Below a robot's elbow, this part closes an opening and carries a small belt-drive motor, which must slide 4 mm either way across the arm to tension the belt, and be locked from outside. Heights count from the casting's flat underside, x runs forward from the motor's flange and y sideways from the arm's centreline: the opening is 56 × 74 mm, centred at (7, 6), with M6 threads at x = −32 and 45, y = ±28. The motor's foot, 26 mm long from x = 0 and 48 mm wide about y = 13, must rest 12 mm above that underside, and has two M6 threads at x = 17, y = 2 and 24. Belt pull reaches about 190 N at peak besides the pretension; spray hits the outside, and 120 are needed a year.

Cover and motor seat can be one piece, which saves a joint that would need sealing. I mill it from 6061 plate.

The body is 22 mm thick and overlaps the opening all round. A 36 × 54 mm boss rises through the opening. A groove across its top, 26.2 mm wide and 3 mm deep, guides the 26 mm foot with 0.2 mm of play, so the motor stays square to the belt while it slides. The groove's floor lies at the required 12 mm.

Two slots, 7 × 15 mm, give the screws their 4 mm each way. Their heads and washers sit in a common pocket in the outer face, where a key reaches them. It is 10 mm deep from the rim, and 7 mm from the stepped face around it; heads and washers take 7.6 mm, and so stay 2.4 mm inside the rim. The pocket leaves 24 mm of metal under the foot. The washers, 12 mm across, don't close the slots, but the foot covers them over its whole travel, by at least 1.5 mm. Flange sealant under the foot, and between body and casting, keeps the spray out; under the foot it is renewed whenever the motor is moved.

The four fixing screws are sunk 7 mm from the rim. The rear end is rounded to a radius of 52 mm, and two shallow round steps, 1.5 mm each, mark the underside; they leave the seats of the rear two screws 4 to 5.5 mm deep.

CAD program (CadQuery, mm):

```python
"""J4 carrier. Here the motor's flange lies at x = 174 and the casting's underside at z = -8; y counts from the arm's centreline."""

import cadquery as cq

GUIDE_PLAY = 0.2  # what a tongue is under the groove or window that it slides in
CLEAR = {4: 4.5, 5: 5.5, 6: 6.6, 8: 9, 10: 11, 12: 13.5}


def rounded_block(at, w, h, r, height):
    """A rectangle with round corners, raised from the centre of its underside."""
    outline = cq.Sketch().rect(w, h).vertices().fillet(min(r, min(w, h) / 2 - 0.01))
    return cq.Workplane("XY", origin=at).placeSketch(outline).extrude(height)


BELLY_Z = -8
BELLY_SCREWS = [(x, y) for x in (142, 219) for y in (-28, 28)]
SLIDE_TRAVEL = 4
J4_MOTOR_X = 174
J4_MOTOR_Y = 13
J4_PLATE_Z = 4
J4_FOOT_L = 26
J4_PLATE_SCREWS = (-11, 11)
J4_SCREW_X = 17
CARRIER_T, CARRIER_X, CARRIER_HALF, CARRIER_FRONT, CARRIER_LIP = 22, 170, 52, 229, 3
CARRIER_BOTTOM = BELLY_Z - CARRIER_T
FOOT_X, FOOT_Y = J4_MOTOR_X + J4_FOOT_L / 2, J4_MOTOR_Y - 1
SLOT_X = J4_MOTOR_X + J4_SCREW_X

front, half = CARRIER_FRONT, CARRIER_HALF
corners = [(CARRIER_X, -half), (front - 15, -half), (front, 14 - half), (front, half - 14), (front - 15, half), (CARRIER_X, half)]
carrier = (
    cq.Workplane("XY", origin=(0, 0, CARRIER_BOTTOM))
    .polyline(corners)
    .threePointArc((CARRIER_X - half, 0), corners[0])
    .close()
    .extrude(CARRIER_T)
)

# boss with the groove for the motor's foot
carrier = carrier.union(rounded_block((FOOT_X, FOOT_Y, BELLY_Z), J4_FOOT_L + 10, 54, 4, J4_PLATE_Z + CARRIER_LIP - BELLY_Z))
carrier = carrier.cut(rounded_block((FOOT_X, FOOT_Y, J4_PLATE_Z), J4_FOOT_L + GUIDE_PLAY, 76, 8, CARRIER_LIP + 0.5))

# stepped round recess in the underside
for d, depth in ((96, 1.5), (80, 3)):
    carrier = carrier.cut(cq.Workplane("XY", origin=(CARRIER_X + 2, 0, CARRIER_BOTTOM - 0.5)).circle(d / 2).extrude(depth + 0.5))

# belly screws, with their heads' seats in the underside
underside = cq.Plane(origin=(0, 0, CARRIER_BOTTOM), xDir=(1, 0, 0), normal=(0, 0, -1))
carrier = (
    carrier.copyWorkplane(cq.Workplane(underside))
    .pushPoints([(x, -y) for x, y in BELLY_SCREWS])
    .cboreHole(CLEAR[6], 11, 7)
)

# slots for the motor plate's screws, with a common seat
carrier = carrier.cut(rounded_block((SLOT_X, J4_MOTOR_Y, J4_PLATE_Z - 34.5), 13, 44, 6.5, 10.5))
for y in J4_PLATE_SCREWS:
    carrier = carrier.cut(rounded_block((SLOT_X, J4_MOTOR_Y + y, J4_PLATE_Z - 24.5), 7, 7 + 2 * SLIDE_TRAVEL, 3.5, 25))

result = carrier
```
